- One of five blocks that carry a 1300 mm squeegee behind a robot's brush.
- Datum: the rear face of a 10 mm thick aluminium beam, y 0; z 0 on the glass.
- The beam has an M5 thread right through it at z 60.
- The squeegee's holder is 2 mm sheet. Its top lies against this part at z 45, with a 4.5 hole at y 7, and is screwed from below.
- The squeegee comes off for service from behind and below.
- Worst load: the blade catches, and the tracks slip at about 180 N. One block may take it all, rearwards, at the glass.
- Wash water; 1,500 a year.

Two faces at right angles and two screws are all that is needed, so a short length of 20 mm square bar does it. I saw it 22 long from 6061.

The M5 screw goes in from behind. A pocket, 11 wide and 10 deep, sinks its head, so a 20 mm screw leaves 10 in the block and fills the beam's 10 mm thread. The M4 thread for the holder is 7.2 deep from below; its drill runs on into the cross hole.

When the blade catches, the block tips about its top edge, 7 mm above the M5 screw. The pull is then 180 × 67 / 7 = 1.7 kN, or about 120 MPa in the screw, which a stainless one bears.

The part in CadQuery (millimetres):

```python
"""Hanger. The beam's rear face lies at y = 0; z = 0 is the block's underside, 45 above the glass.

BEAM_Y and HANGER_SCREW_Y are measured from the robot's middle, WIPER_TOP and HANGER_Z from the glass.
"""

import cadquery as cq

TAP_DRILL = {3: 2.5, 4: 3.3, 5: 4.2, 6: 5, 8: 6.8, 10: 9, 12: 10.5}
CLEAR = {3: 3.4, 4: 4.5, 5: 5.5, 6: 6.6}
BEAM_Y = -368
WIPER_TOP = 45
HANGER = (20, 20, 22)
HANGER_Z = 60
HANGER_SCREW_Y = -361
HANGER_POCKET = (11, 10)

w, length, h = HANGER
result = (
    cq.Workplane("XY")
    .box(w, length, h, centered=(True, False, False))
    .faces(">Y")
    .workplane(origin=(0, length, HANGER_Z - WIPER_TOP))
    .cboreHole(CLEAR[5], *HANGER_POCKET)
    .faces("<Z")
    .workplane(origin=(0, HANGER_SCREW_Y - BEAM_Y, 0))
    .cboreHole(TAP_DRILL[4], 4, 7.2, depth=HANGER_Z - WIPER_TOP)
)
```
